An aircraft's rotor arms, steel tubes of 50 mm, plug into round sockets that bear their bending but leave them free to turn and slide. A flange on each arm must stop both, and press the 0.6 mm cabin skin against a backing ring. The skin is flat there over a 186 mm circle. Behind it the ring has twelve M8 threads on a 155 mm circle, and an inner land from 58 to 76 mm across. On the outer side a steel sleeve of 56 mm outside diameter, fixed to the arm, meets the flange. A hard landing twists the arm with about 370 N·m and pushes it inward with 4 kN. Twenty flanges a year.

The twist is shared by twelve screws at 77.5 mm radius: 370 / 0.0775 / 12 = 400 N each. In 2 mm steel that is 25 MPa of pressure on each hole. At the 56 mm sleeve the same twist shears the plate with about 38 MPa.

The inward push needs no thick plate either. The sleeve ends at 56 mm and the backing ring's land begins at 58 mm, so the flange is hardly bent between them. The shear there is 4,000 / (π × 56 × 2) = 11 MPa.

S355 sheet, 2 mm thick, is therefore enough, and it welds to the steel sleeve. It is a flat ring, laser-cut with all its holes. The outside is 180 mm, just inside the flat of the skin. The 50.2 mm bore slips over the arm, and 9 mm holes let the M8 screws find their threads.

The part in CadQuery (millimetres):

```python
"""Root flange."""

import cadquery as cq

ARM_D = 50
FLANGE_D, FLANGE_T, FLANGE_PCD, FLANGE_SCREWS = 180, 2, 155, 12
SLIP = 0.2


def ring(outer, inner, height):
    """A tube or washer that stands on z = 0."""
    return cq.Workplane("XY").circle(outer / 2).circle(inner / 2).extrude(height)


screw_holes = (
    cq.Workplane("XY")
    .polarArray(FLANGE_PCD / 2, 0, 360, FLANGE_SCREWS)
    .circle(9 / 2)
    .extrude(FLANGE_T)
)

result = ring(FLANGE_D, ARM_D + SLIP, FLANGE_T).cut(screw_holes)
```
